- The visible shell of a toy bulldozer's cab, with bonnet and side wings.
- Datum: ground z = 0, centreline x = 0, midway between axles y = 0, rear positive; mm.
- It tips forward 73° with its floor, about an axis at y −82, z 54. A hinge barrel, 33 long and 9.6 across, lies on that axis. It stands on a foot of the chassis, 33 wide, with its front at y −88.5 and its top at z 49.4; at 73° the nose rests against that front.
- Blade ahead: its tab, 28 wide, reaches back to y −95 and up to z 57.5.
- Cab floor, screwed on from below: seats at (±20, −72.5, 63.1) and (±34.5, −30, 76) for 2.6 screws reaching 8.4 and 6.6 into this part.
- The floor carries a black insert behind the windows: x ±29, y −68.5 to −20.5, up to z 109.
- Truck bed behind: front face at y −17.5, 81 wide at the bottom and narrower above; 87 wide at y 14, and narrowing from there to the tail.
- Tracks: inner edges at x ±57, tops at z 66.
- Load: a child leans with 50 N at (0, −32, 119).
- 50,000 a year; appearance matters.

One shell gives the cab its look without visible joints, so I mould bonnet, wings and cabin together in ABS, 1.8 mm thick.

The wings are 45.5 mm out at most, which leaves 11.5 mm to the tracks. Their rim follows a curve. The cabin's flat, leaning faces and 2 mm edge radii stiffen the roof against the 50 N, which is still to be tested.

Everything draws upward except the openings. A front slide forms the panel with four slots, 28 × 4.5 mm, and one slide on each side forms the window. The panels are sunk 0.6 mm and carry small domed rivets. The black insert shows through as dark glass.

The nose is notched to clear the hinge's foot as the cab tips, and the rear leaves 0.4 mm to the truck bed. Four bosses take the screws from below, so none shows.

The model, in CadQuery:

```python
"""Cab top."""

import math
import cadquery as cq

WALL = 1.6
SKIN = 1.8
CORE_DRAFT = 0.6
PILOT = 2.1
BOSS_D = 5.4
DECK_Z = 61.5
WING_ROWS = [(-94, 30.5, 53, 59.5, 9, 4, 0.12), (-80, 34, 61, 67.5, 6, 5, 0.12), (-67, 38, 66, 76.5, 7, 7, 0.12),
             (-54, 41.5, 69, 84, 8, 9, 0.12), (-41, 43.5, 70.5, 90, 9, 11, 0.12), (-28, 45, 71, 94.5, 11, 14, 0.12),
             (-15, 45.5, 71, 96.5, 11, 15, 0.11), (-2, 45.5, 70.5, 94, 9, 13, 0.09), (11, 45, 70, 86, 7, 10, 0.07), (24, 44, 69.5, 76, 6, 5, 0.07)]
CAB_NOSE = ((0, -92.3, 54), (0, -1, 0.2))
WING_TAIL = ((0, 11.5, 70), (0, 1, 0.08))
NOSE_NOTCH, NOSE_NOTCH_R = [(25, 50), (18, 58.3)], 2
SCREEN = ((0, -52, 111.7), (0, -1, 0.62))
CAB_SIDE = ((20.5, -46, 116.5), (1, -0.3, 0.265))
CAB_FACETS = [SCREEN, CAB_SIDE, ((0, -44, 119.7), (0, 0.06, 1)), ((0, -49.5, 115.8), (0, -0.7, 1)), ((20.5, -46, 116.8), (0.8, -0.2, 1))]
CAB_REAR, CAB_EDGE_R, RECESS = -17, 2, 0.6
PANEL = [(16, 73.5), (20.5, 77.5), (18.3, 114)]  # half the riveted panel: x, z
SLOT_W, SLOT_H, SLOT_Z, SLOT_PITCH, SLOTS = 28, 4.5, 80.3, 6.6, 4
RIVET_D, RIVET_H = 1.7, 0.5
RIVET_TOP, RIVET_LOW, RIVET_FOOT = (16, 111.7), (18.6, 78.3), (15.5, 75.3)
WINDOW_PANEL = [(-44.5, 114.5), (-27, 114.5), (-28.5, 99.5), (-41, 94), (-43.5, 90.3), (-61.5, 82.3), (-63.5, 84)]
WINDOW = [(-53, 101), (-28.1, 106.5), (-29, 99.9), (-41.4, 94.4), (-43.9, 90.8), (-61.4, 83), (-62.8, 84.1)]
WINDOW_RIVETS = [(-49, 105), (-45.7, 108.7), (-42.9, 112.5), (-38.4, 112.5), (-33.9, 112.5), (-29.4, 112.5)]
CAB_FRONT_SCREWS = [(x, -72.5) for x in (-20, 20)]
CAB_PILOTS = (10.5, 10.5, 14, 14)  # depths
CAB_REAR_SCREWS, CAB_WELL_Z = [(x, -30) for x in (-34.5, 34.5)], 76
BED_RIM = DECK_Z + WALL
ARCH_SIDE = ((32.5, 2, 116), (1, -0.15, 0.26))
BED_FRONT = ((0, -17.5, 63), (0, -1, 0.02))
WAIST = ((40.5, 0, 63), (1, 0, 0.03))
LAMP_TOP = 125.5


def slope(angle):
    return math.tan(math.radians(angle))


def both_sides(half):
    """A symmetric outline from its half with x > 0."""
    return [*half, *((-x, y) for x, y in reversed(half) if x)]


def across(points, x0, x1, corner):
    """A side outline (y, z) with rounded corners, extruded along x."""
    return cq.Workplane("YZ", origin=(x0, 0, 0)).polyline(points).close().extrude(x1 - x0).edges("|X").fillet(corner)


def lengthwise(points, y0, y1, corner):
    """A front outline (x, z) with rounded corners, extruded along y."""
    return cq.Workplane("XZ", origin=(0, y0, 0)).polyline(points).close().extrude(y0 - y1).edges("|Y").fillet(corner)


def peg(at, d, length, draft):
    """A round feature of diameter d at its start, which widens on its way up by the draft."""
    return cq.Workplane(obj=cq.Solid.makeCone(d / 2, d / 2 + length * slope(draft), length, cq.Vector(*at), cq.Vector(0, 0, 1)))


def boss(tip, length):
    """A screw boss, from its tip to its root."""
    return peg(tip, BOSS_D, length, CORE_DRAFT)


def pilot(mouth, depth):
    """The cored hole of a thread-forming screw, with its lead-in."""
    return peg(mouth, PILOT + 0.1, depth, -CORE_DRAFT).union(peg(mouth, PILOT + 0.7, 0.4, -45))


def behind(body, facet, inset=0.0):
    """What is left of a body behind a facet, which is a point and an outward direction."""
    point, way = facet
    room = cq.Workplane(cq.Plane(origin=point, normal=way)).workplane(offset=-inset).rect(600, 600).extrude(-600)
    return body.intersect(room)


def faceted(facets, inset=0.0, z0=50, z1=140):
    """The body between z0 and z1 that lies behind all the facets and their mirror images."""
    body = cq.Workplane("XY", origin=(0, 0, z0)).box(200, 260, z1 - z0, centered=(True, True, False))
    for (x, y, z), (i, j, k) in facets:
        for side in (1, -1) if i else (1,):
            body = behind(body, ((side * x, y, z), (side * i, j, k)), inset)
    return body


def on_facet(facet, inset=0.0, x=None, y=None, z=None):
    """The point of a facet that has the two given coordinates."""
    point, way = cq.Vector(*facet[0]), cq.Vector(*facet[1]).normalized()
    start = cq.Vector(x or 0, y or 0, z or 0)
    line = cq.Vector(*(float(c is None) for c in (x, y, z)))
    return start + line * (((point - start).dot(way) - inset) / line.dot(way))


def wing_section(k, inset):
    y, half, rim, top, wide, high, lean = WING_ROWS[k]
    before, after = WING_ROWS[max(k - 1, 0)], WING_ROWS[min(k + 1, len(WING_ROWS) - 1)]
    steep = [math.hypot(1, (after[i] - before[i]) / (after[0] - before[0])) for i in (1, 3)]
    half, top, wide, high = half - inset * steep[0], top - inset * steep[1], wide - inset * 0.7, high - inset * 0.7
    side = lambda z: half - lean * (z - rim)
    foot, knee, corner, crest = (side(rim - 8), rim - 8), (side(top - high), top - high), (side(top), top), (side(top) - wide, top)
    at = lambda p, hand: cq.Vector(hand * p[0], y, p[1])
    return cq.Wire.assembleEdges([
        cq.Edge.makeLine(at(foot, -1), at(foot, 1)),
        cq.Edge.makeLine(at(foot, 1), at(knee, 1)),
        cq.Edge.makeBezier([at(knee, 1), at(corner, 1), at(crest, 1)]),
        cq.Edge.makeLine(at(crest, 1), at(crest, -1)),
        cq.Edge.makeBezier([at(crest, -1), at(corner, -1), at(knee, -1)]),
        cq.Edge.makeLine(at(knee, -1), at(foot, -1)),
    ])


def wings(inset=0.0):
    """Bonnet and both wings as one flowing body, which reaches below the rim."""
    loft = cq.Solid.makeLoft([wing_section(k, inset) for k in range(len(WING_ROWS))])
    body = behind(cq.Workplane(obj=loft), CAB_NOSE, inset)
    if inset:
        return body
    return body.faces("<Y").edges("not <Z").fillet(CAB_EDGE_R)


def below_rim():
    """All that lies under the cab top's curved rim."""
    rim = [(row[0], row[2]) for row in WING_ROWS]
    return (
        cq.Workplane("YZ", origin=(-100, 0, 0))
        .spline(rim)
        .lineTo(120, rim[-1][1])
        .lineTo(120, 0)
        .lineTo(-140, 0)
        .lineTo(-140, rim[0][1])
        .close()
        .extrude(200)
    )


def cabin(inset=0.0):
    """The faceted cabin, which runs on rearward into the truck bed's arch."""
    body = faceted([*CAB_FACETS, ((0, -75.7, 72), (0, -1, 0.25))], inset, 60)
    body = behind(body, ((0, CAB_REAR + 4, 0), (0, 1, 0)))
    if inset:
        return body
    return body.edges().filter(lambda e: e.BoundingBox().zmax > 61 and e.BoundingBox().ymin < CAB_REAR).fillet(CAB_EDGE_R)


def over_wings(body):
    """The part of a cabin body that stands over the rim, within the wings' width."""
    return behind(body, ((0, -76, 63.5), (0, 0.4, -1)))


def arch_clearance():
    """The room that the cab leaves for the truck bed."""
    return faceted([BED_FRONT, ARCH_SIDE, WAIST], -0.4, z1=LAMP_TOP)


def nose_notch(front):
    """Clears the hinge's foot as the cab tips, and rests against it at the end."""
    return lengthwise(both_sides(NOSE_NOTCH), front, -88, NOSE_NOTCH_R)


def cabin_layer(depth):
    """The cabin's skin to that depth and what lies outside it."""
    block = cq.Workplane("XY", origin=(0, -50, 60)).box(120, 100, 70, centered=(True, True, False))
    return block.cut(faceted([SCREEN, CAB_SIDE], depth))


def screen_rivets():
    (x0, z0), (x1, z1), (x2, z2) = RIVET_TOP, RIVET_LOW, RIVET_FOOT
    sides = [(hand * (x0 + (x1 - x0) * k / 8), z0 + (z1 - z0) * k / 8) for k in range(1, 9) for hand in (-1, 1)]
    return [(x0 * (k / 3 - 1), z0) for k in range(7)] + sides + [(x2 * (k / 2.5 - 1), z2) for k in range(6)]


def rivet(at, way):
    r = (RIVET_D**2 / 4 + RIVET_H**2) / 2 / RIVET_H
    way = cq.Vector(*way).normalized()
    return cq.Solid.makeSphere(r, at + way * (RIVET_H - r), way, 0, 90, 360)


def cab_screws():
    """The tips of the cab top's bosses."""
    return [(x, y, BED_RIM) for x, y in CAB_FRONT_SCREWS] + [(x, y, CAB_WELL_Z) for x, y in CAB_REAR_SCREWS]


def make_cab_top():
    part = behind(wings().union(over_wings(cabin())), WING_TAIL)
    for room in (wings(SKIN), cabin(SKIN), below_rim(), arch_clearance(), nose_notch(-100)):
        part = part.cut(room)

    mid_skin = wings(SKIN / 2).union(cabin(SKIN / 2))
    for tip, depth in zip(cab_screws(), CAB_PILOTS):
        part = part.union(boss(tip, 25).intersect(mid_skin)).cut(pilot(tip, depth))

    layer = cabin_layer(RECESS)
    part = part.cut(lengthwise(both_sides(PANEL), -90, -45, 2.5).intersect(layer))
    window_panel = across(WINDOW_PANEL, 20, 40, 0.8).intersect(layer)
    part = part.cut(window_panel).cut(window_panel.mirror("YZ"))

    slots = (
        cq.Workplane("XZ", origin=(0, -45, 0))
        .pushPoints([(0, SLOT_Z + k * SLOT_PITCH) for k in range(SLOTS)])
        .rect(SLOT_W, SLOT_H)
        .extrude(45)
        .edges("|Y")
        .fillet(0.8)
    )
    part = part.cut(slots).cut(across(WINDOW, -40, 40, 0.6))

    front = [rivet(on_facet(SCREEN, RECESS, x=x, z=z), SCREEN[1]) for x, z in screen_rivets()]
    side = [rivet(on_facet(CAB_SIDE, RECESS, y=y, z=z), CAB_SIDE[1]) for y, z in WINDOW_RIVETS]
    side += [shape.mirror("YZ") for shape in side]
    return part.union(cq.Workplane(obj=cq.Compound.makeCompound(front + side)))


result = make_cab_top()
```
